Liquid reaches a filling lance through a hose that hangs high behind it. This pipe joins the two and travels up and down with the lance. Datum: the lance's axis at the height of its inlet; x runs with the cans, y to the rear, z up.

- Lance inlet: a 32.2 mm socket pointing 147 degrees round from x towards y. Its bottom lies 18 mm from the axis, and a 25 mm bore leads on from there.
- Hose joint: a DIN 32676 ferrule of 28 mm bore, facing rearwards, at x = −92, y = 230, z = 623.
- From 55 mm above the inlet's axis to beyond the hose joint, the lance's holders and carriage fill the space out to x = −73.
- The valve beyond opens 251 mm² and should remain the narrowest place.
- 3 bar; the hose hangs on the end with 50 N.
- Water-based liquid; no pockets.
- 40 a year.

Two plain elbows between straight lengths would put four more welds and their crevices in the liquid's way. One bent tube does it with a smooth bore. One small pocket is left where it meets the lance: the 25 mm bore there leaves a lip of 1.5 mm, which holds liquid back in the level leg. The lance's designer is therefore asked to open that bore to 28 mm, flush with the pipe's. This must be done before the pipe is welded in; until then the pocket remains. The socket keeps a shoulder 2.1 mm wide, on which the tube's 2 mm wall seats.

The tube is 32 x 2 mm stainless 316. It fits the socket and the ferrule, and its 616 mm² is about two and a half times the valve's opening.

It leaves the lance along the socket, turns straight up at 110 mm from the axis, and at the top turns to the rear. The upright leg stands at x = −92, so its wall passes the carriage by 3 mm. Both bends have a 48 mm radius, one and a half diameters, so one tool makes them. The second bend is turned 57 degrees from the plane of the first.

The straight ends are 44 and 122 mm long, enough to hold in the bender. The hose's 50 N, 230 mm from the socket, loads the tube there with 11,500 N mm over 1330 mm³, or 9 MPa. The finished pipe is polished.

The model, in OpenSCAD:

```openscad
// Riser pipe.

$fn = 96;

LANCE_TUBE = [32, 2];   // outside diameter, wall
PIPE_BEND = 48;
INLET_ANGLE = 147;
INLET_Z = 1755;
INLET_SEAT = 18;
RISER_R = 110;
RISER_TOP = 2378;
RISER_END_Y = 230;
RISER_X = RISER_R * cos(INLET_ANGLE);
RISER_Y = RISER_R * sin(INLET_ANGLE);
RISER_H = RISER_TOP - INLET_Z;
eps = 0.01;

// Quarter bend about the origin, in the XY plane, from angle start
module bend(d, start) {
    rotate([0, 0, start])
        rotate_extrude(angle = 90)
            translate([PIPE_BEND, 0])
                circle(d = d);
}

// Solid rod along the riser's path, run past both ends by extra
module riser_rod(d, extra = 0) {
    // inlet run, its bend and the upright
    rotate([0, 0, INLET_ANGLE]) {
        translate([INLET_SEAT - extra, 0, 0])
            rotate([0, 90, 0])
                cylinder(d = d, h = RISER_R - PIPE_BEND - INLET_SEAT + extra + eps);
        translate([RISER_R - PIPE_BEND, 0, PIPE_BEND])
            rotate([90, 0, 0])
                bend(d, -90);
        translate([RISER_R, 0, PIPE_BEND - eps])
            cylinder(d = d, h = RISER_H - 2 * PIPE_BEND + 2 * eps);
    }

    // top bend and outlet run
    translate([RISER_X, RISER_Y + PIPE_BEND, RISER_H - PIPE_BEND])
        rotate([90, 0, 90])
            bend(d, 90);
    translate([RISER_X, RISER_Y + PIPE_BEND - eps, RISER_H])
        rotate([-90, 0, 0])
            cylinder(d = d, h = RISER_END_Y - RISER_Y - PIPE_BEND + eps + extra);
}

module bent_tube(d, wall) {
    difference() {
        riser_rod(d);
        riser_rod(d - 2 * wall, extra = 1);
    }
}

bent_tube(LANCE_TUBE[0], LANCE_TUBE[1]);
```
